The left side of a toy coach needs clear panes in its seven window openings. Design them for 100,000 coaches a year, one side each.

Datum: x along the coach from its mid-point, v up the window band from the waist line.
- The panel is 0.3 mm sheet. Six openings of 31 x 14.5 mm are centred at v = 9.95, from x = -76.3 at 34.8 mm pitch. The cab opening has corners (-117, 2.7), (-97, 2.7), (-97, 22.7) and (-109.5, 22.7). All corners have 2.5 mm radius. The surrounds stand 0.45 mm out.
- End flanges stand at x = 117 and, in front, on a line from (-124.5, 0) to (-114.5, 26). The top flange is at v = 25.7.
- Straight roof tabs at x = -104, -55, 7, 68 and 110 reach down to v = 23.5, leaving 1.4 mm behind the panel.
- Roof tabs at x = -89, -25, 38 and 100 are folded by a blade that needs 9 mm of width and 6 mm below the flange.
- Trim tabs, 3 mm wide, come through at v = -0.9, x = -108, -38, 32 and 102, and fold upwards.
- Children will push on the panes.

Seven loose panes would mean seven fittings a side, so I mould one strip in clear polystyrene. Its wall is 1.2 mm, which fills the 1.4 mm behind the panel and leaves 0.2 mm of play. The straight roof tabs then back the top edge, and a 0.4 mm chamfer leads them in.

Four small slots near the foot let the trim tabs through, to fold up over the strip and hold it. Four notches in the head, 10 mm wide and 6.5 mm deep, give the folding blade its room.

Each pane has a raised rim 1.5 mm wide that stands in its opening with 0.2 mm all round. This locates the strip and takes a sideways push. The rim is 0.9 mm high, which brings it flush with the raised surround. A small mock catch sits on the lower rim of each of the six passenger windows. Everything raised is on the outer face, so the mould opens straight across the strip.

CAD program (FreeCAD, mm):

```python
"""Left glazing."""

import FreeCAD as App
import Part
from FreeCAD import Vector

TIN = 0.25
BODY_T = 0.3
TAB_W = 3
SLOT_PLAY = 0.2
EMBOSS = 0.45
WALL = 1.2
WAIST_Z = 53
EAVE_Z = 79
SIDE_FRONT = -124.5
SIDE_REAR = 117
PILLAR_TOP = -114.5
WINDOWS, WINDOW_X, WINDOW_PITCH = 6, -76.3, 34.8
WINDOW_L = 31
WINDOW_H = 14.5
WINDOW_R = 2.5
WINDOW_SILL = 2.7
CAB_FOOT, CAB_HEAD, CAB_REAR, CAB_H = -117, -109.5, -97, 20
EAVE_TABS = (-89, -25, 38, 100)
PANE_RIM, PANE_GAP, PANE_HEAD, PANE_LEAD = 1.5, 0.15, 0.9, 0.4
CATCH_L, CATCH_W, CATCH_H = 5, 1, 0.3  # a mock catch at the foot of each passenger pane; the cab's has none
NOTCH_W, NOTCH_H = 10, 6.5  # in the glazing's head: lets a blade behind each roof tab
STRIP_W, STRIP_X, STRIP_Z = 6.4, -3, 49
STRIP_TABS = (-105, -35, 35, 105)


def polygon_face(points, z=0):
    corners = [Vector(x, y, z) for x, y in points]
    return Part.Face(Part.makePolygon(corners + corners[:1]))


def centred_box(length, width, height, x, y, z=0):
    return Part.makeBox(length, width, height, Vector(x - length / 2, y - width / 2, z))


def round_uprights(solid, radius):
    uprights = [e for e in solid.Edges if abs(e.tangentAt(e.FirstParameter).z) > 0.99]
    return solid.makeFillet(radius, uprights)


def windows(inset, height):
    cab = polygon_face([
        (CAB_FOOT, WINDOW_SILL),
        (CAB_REAR, WINDOW_SILL),
        (CAB_REAR, WINDOW_SILL + CAB_H),
        (CAB_HEAD, WINDOW_SILL + CAB_H),
    ]).makeOffset2D(-inset).extrude(Vector(0, 0, height))
    openings = [
        centred_box(
            WINDOW_L - 2 * inset, WINDOW_H - 2 * inset, height,
            WINDOW_X + k * WINDOW_PITCH, WINDOW_SILL + WINDOW_H / 2,
        )
        for k in range(WINDOWS)
    ]
    return [round_uprights(s, WINDOW_R - inset) for s in [cab] + openings]


def make_left_glazing():
    tab_row = STRIP_Z + STRIP_W / 2 - WAIST_Z
    foot, head, proud = tab_row - 2, EAVE_Z - WAIST_Z - PANE_HEAD, PANE_GAP + BODY_T + EMBOSS
    glazing = polygon_face([
        (SIDE_FRONT + 2, foot),
        (SIDE_REAR - 1.5, foot),
        (SIDE_REAR - 1.5, head),
        (PILLAR_TOP + 2, head),
    ], -WALL).extrude(Vector(0, 0, WALL))
    lead = [
        e for e in glazing.Edges
        if all(abs(v.Y - head) < 1e-4 and abs(v.Z + WALL) < 1e-4 for v in e.Vertexes)
    ]
    glazing = glazing.makeChamfer(PANE_LEAD, lead)  # leads the straight roof tabs in
    slots = [
        centred_box(TAB_W + 2 * SLOT_PLAY, 1, WALL, STRIP_X + x, tab_row - TIN, -WALL)
        for x in STRIP_TABS
    ]
    notches = [
        round_uprights(centred_box(NOTCH_W, 2 * NOTCH_H, WALL, x, head, -WALL), WALL)
        for x in EAVE_TABS
    ]
    # the rim of each pane stands in its window
    rims = [
        outer.cut(inner)
        for outer, inner in zip(windows(SLOT_PLAY, proud), windows(SLOT_PLAY + PANE_RIM, proud))
    ]
    catches = [
        centred_box(
            CATCH_L, CATCH_W, CATCH_H,
            WINDOW_X + k * WINDOW_PITCH, WINDOW_SILL + SLOT_PLAY + PANE_RIM / 2, proud,
        )
        for k in range(WINDOWS)
    ]
    return glazing.cut(slots + notches).multiFuse(rims + catches).removeSplitter()


result = make_left_glazing()
Part.show(result)
```
